The middle motor on each side of a six-rotor drone stands on this piece, which also ties the arm to a brace. Take the motor's axis as origin, x outward along the arm, z up from the underside.

- Motor: foot 30 mm across, four M3 screws from below on a 19 mm circle, 9 mm clear in the centre.
- Arm: 5 mm thick, along x, threaded M3 at x = 9.5 and -9.5. A locating tab on it enters the centre by 1.5 mm.
- Brace: 2 mm thick, across the arm at x = 16.5, with two tabs 3 mm tall from 4 to 9.5 mm either side of the arm's line.
- The motor's leads leave inward, flat on the top face.
- It carries 45 N upward and 0.64 N m about z, outdoors.
- Yearly need: 2,000.

Only one brace meets this pad, so a compact rectangle is enough: 26 mm wide, from 16 mm inside the axis to 20 mm outside. The motor's foot may overhang the sides by 2 mm, since its screws lie well inside.

It is milled from 3 mm 7075-T6 sheet, since a laser would leave fine cracks in this alloy's edges. That thickness takes a full M3 countersink, 1.8 mm deep, so the two arm screws finish flush beneath the motor. The motor's four holes are turned 45 degrees from the arm, to keep the screw heads beside it.

Two slots take the brace's tabs, with 2.4 mm of metal outside them. Their mouths are chamfered on the underside and their corners relieved. The 9 mm centre hole fits over the arm's tab and sets the motor's place. Large 8 mm radii round the inner corners.

The motor's leads would chafe on a sharp inner edge, so the pad is tumbled after milling, which breaks its edges by 0.2 mm; the model draws them sharp. It is then anodised, as bare 7075 corrodes outdoors.

The model, in FreeCAD:

```python
"""Middle pad. Its outer edges are drawn sharp; the tumbler breaks them by 0.2."""

import math
import FreeCAD as App
import Part
from FreeCAD import Vector

SHEET, PAD = 2, 3  # thickness of fuselage plates and braces, and of the motor pads
PLAY, SHEET_PLAY = 0.15, 0.2  # of a tab in its slot: between cut edges, and across a sheet, whose thickness varies
FINE_RELIEF = 0.3  # radius of the corner reliefs in the narrow slots for the braces
LEAD_IN, LEAD_IN_R = 0.4, 1  # chamfer round the mouth of a slot, and its corner radius
M3_HOLE = 3.2
SPAN = 168  # from the middle to a motor, along and across
BRACE = 184.5  # from the middle to the mid-plane of a brace
BRACE_OUT = BRACE + SHEET / 2
PAD_EDGE = BRACE_OUT + 2.5 - SPAN  # a rim outside the slots keeps the braces in
TRESTLE_TAB = (4, 9.5)  # along the side brace, into the middle pad
TRESTLE = 13  # half width of the trestle's top and of the middle pad
PAD_SCREW = 9.5  # each side of the motor's axis, along the arm
COUNTERSINK = 6.8  # for ISO 10642 M3
SHAFT_HOLE = 9  # in a pad; it also takes the arm's locating tab
MOTOR_PCD = 19  # four M3, the standard face of this size


def uprights(shape):
    """The vertical edges of a plate."""
    return [e for e in shape.Edges if e.BoundBox.ZLength > 0.1]


def dogbone(x, y, way_x, way_y, relief=FINE_RELIEF):
    """Centre of the relief of an inside corner that opens toward (way_x, way_y)."""
    return x + way_x * 0.7 * relief, y + way_y * 0.7 * relief


def tab_slot(length, thickness, depth):
    """The room for a tab, from its mouth at z = 0 upward, with a relief in each corner and a lead-in."""
    long, wide = length + PLAY, thickness + SHEET_PLAY
    mouth_long, mouth_wide = long + 2 * LEAD_IN, wide + 2 * LEAD_IN
    mouth = Part.makeBox(mouth_long, mouth_wide, 2 * LEAD_IN, Vector(-mouth_long / 2, -mouth_wide / 2, -LEAD_IN))
    mouth = mouth.makeFillet(LEAD_IN_R, uprights(mouth))
    mouth = mouth.makeChamfer(LEAD_IN, [e for e in mouth.Edges if e.BoundBox.ZMin > LEAD_IN - 0.01])

    room = [Part.makeBox(long, wide, depth, Vector(-long / 2, -wide / 2, 0))]
    for i, j in square(2):
        x, y = dogbone(i * long / 2, j * wide / 2, -i, -j)
        room.append(Part.makeCylinder(FINE_RELIEF, depth, Vector(x, y, 0)))
    return mouth.multiFuse(room).removeSplitter()


def square(pitch, y=0):
    return [(i * pitch / 2, y + j * pitch / 2) for i in (1, -1) for j in (1, -1)]


plate = Part.makeBox(PAD_EDGE + 16, 2 * TRESTLE, PAD, Vector(-16, -TRESTLE, 0))
plate = plate.makeFillet(2, [e for e in uprights(plate) if e.CenterOfMass.x > 0])
plate = plate.makeFillet(8, [e for e in uprights(plate) if e.CenterOfMass.x < 0])

# the holes for the motor and for its two screws into the arm
holes = [Part.makeCylinder(SHAFT_HOLE / 2, PAD)]
for x, y in square(MOTOR_PCD / math.sqrt(2)):
    holes.append(Part.makeCylinder(M3_HOLE / 2, PAD, Vector(x, y, 0)))
sink = (COUNTERSINK - M3_HOLE) / 2  # depth of a 90 degree countersink
for x in (PAD_SCREW, -PAD_SCREW):
    screw = Part.makeCylinder(M3_HOLE / 2, PAD, Vector(x, 0, 0))
    head = Part.makeCone(M3_HOLE / 2, COUNTERSINK / 2, sink, Vector(x, 0, PAD - sink))
    holes.append(screw.fuse(head))
plate = plate.cut(holes)

slot = tab_slot(TRESTLE_TAB[1] - TRESTLE_TAB[0], SHEET, PAD).rotated(Vector(0, 0, 0), Vector(0, 0, 1), 90)
for side in (1, -1):
    plate = plate.cut(slot.translated(Vector(BRACE - SPAN, side * sum(TRESTLE_TAB) / 2, 0)))

result = plate.removeSplitter()
Part.show(result)
```
